This is the landing gear of a 165 kg vertical take-off drone: two identical units, one ahead of the other, 120 a year. Each one reaches the ground on both sides.

It hangs under the belly with its upper face 258 mm above the ground. Four fixed sleeves, 14 mm outside, pass down through it at x = ±26 and y = ±112 from its centre, y being across the aircraft. Each has a rubber bush of 17 mm outside. Rubber pads, 100 mm along x and 24 mm along y, bear on it above and below at y = ±112, and it may rock on them.

The aircraft comes down level at 1.5 m/s with two thirds of its weight still on the rotors. Each unit takes about half. A propeller behind limits the sinking to 80 mm. Stay within 870 mm overall width. It will stand in wet grass.

Half the aircraft brings 93 J, plus some 17 J from the weight that the rotors don't carry. A spring bow absorbs this without dampers or pivots. 7075-T6 stores more energy before it yields than softer aluminium.

The plate is 10 mm thick and 70 mm wide at the top. At 460 MPa it takes 537 N m, or 1.99 kN at each foot with a 270 mm lever, from the pads to where the foot meets the ground. With about 75 mm of flex that stores 149 J in the bow. The real landing uses about 64 mm.

The moment falls towards the foot, so the width tapers to 52 mm. The four 17 mm holes would weaken the top, so ears widen it there to 108 mm, which leaves 74 mm of metal between and beside the holes.

It is laser-cut flat, then rolled at four bends. Their inside radius is 80 mm, because this alloy cracks in tight ones. Overall width is 786 mm. Paint protects it from wet grass.

The model, in build123d:

```python
"""Leg. A spring bow: the pair take 165 kg at 1.75 m/s, with two thirds of it on the rotors, before they yield. Its bends are as wide as 7075 needs"""

import math
from build123d import *

HAND = {1: "left", -1: "right"}
LEG_PLATE = 10
LEG_TOP = 258
LEG_WIDTH = (70, 52)
LEG_CORNER, LEG_SLOPE, LEG_TOE, LEG_BEND, TOE_ROUND = 199, 62, 393, 80, 10
LEG_BOLTS, LEG_HOLE, LEG_PAD = (52, 224), 17, (108, 28, 68)  # the bow's ears: width, and their length at the edge and at the root
FAR = 4000


def grid(across, along):
    return [(i * across / 2, j * along / 2) for i in (-1, 1) for j in (-1, 1)]


def bent_section(corners, thickness, radius):
    """The section of a sheet whose middle runs through these corners."""
    with BuildSketch() as section:
        with BuildLine() as middle:
            FilletPolyline(*corners, radius=radius + thickness / 2)
        make_face(middle.wire().offset_2d(thickness / 2, side=Side.LEFT, closed=False).edges() + middle.wire().offset_2d(thickness / 2, side=Side.RIGHT, closed=False).edges()
                  + [Edge.make_line(*(middle.wire() @ t + (middle.wire() % t).cross(Vector(0, 0, s * thickness / 2)) for s in (1, -1))) for t in (0, 1)])
    return section.sketch


def leg_corners():
    top, foot = LEG_TOP - LEG_PLATE / 2, LEG_PLATE / 2
    heel = LEG_CORNER + (top - foot) / math.tan(math.radians(LEG_SLOPE))
    return [(-LEG_TOE, foot), (-heel, foot), (-LEG_CORNER, top), (LEG_CORNER, top), (heel, foot), (LEG_TOE, foot)]


def leg_taper():
    """The heights between which a leg narrows."""
    return LEG_TOP - 60, 60


def leg_pad():
    """One of the four ears that make up for the bolt holes: across the leg, along it."""
    (width, edge, root), y = LEG_PAD, LEG_BOLTS[1] / 2
    return [(LEG_WIDTH[0] / 2, y - root / 2), (width / 2, y - edge / 2), (width / 2, y + edge / 2), (LEG_WIDTH[0] / 2, y + root / 2)]


(wide, narrow), (upper, lower) = (w / 2 for w in LEG_WIDTH), leg_taper()
with BuildPart() as leg:
    extrude(Plane.YZ * bent_section(leg_corners(), LEG_PLATE, LEG_BEND), amount=wide, both=True)
    for side in HAND:
        with BuildSketch(Plane.XZ):
            Polygon((side * wide, upper), (side * narrow, lower), (side * narrow, -1), (side * (wide + 1), -1), (side * (wide + 1), upper), align=None)
        extrude(amount=FAR, both=True, mode=Mode.SUBTRACT)
    fillet([edge for edge in leg.edges().filter_by(Axis.Z) if abs(edge.center().Y) > LEG_TOE - 1], TOE_ROUND)
    with BuildSketch(Plane.XY.offset(LEG_TOP)):
        Polygon(*leg_pad(), align=None)
        mirror(about=Plane.XZ)
        mirror(about=Plane.YZ)
    extrude(amount=LEG_PLATE, dir=(0, 0, -1))
    with Locations([(x, y, LEG_TOP) for x, y in grid(*LEG_BOLTS)]):
        Hole(LEG_HOLE / 2)

result = leg.part
```
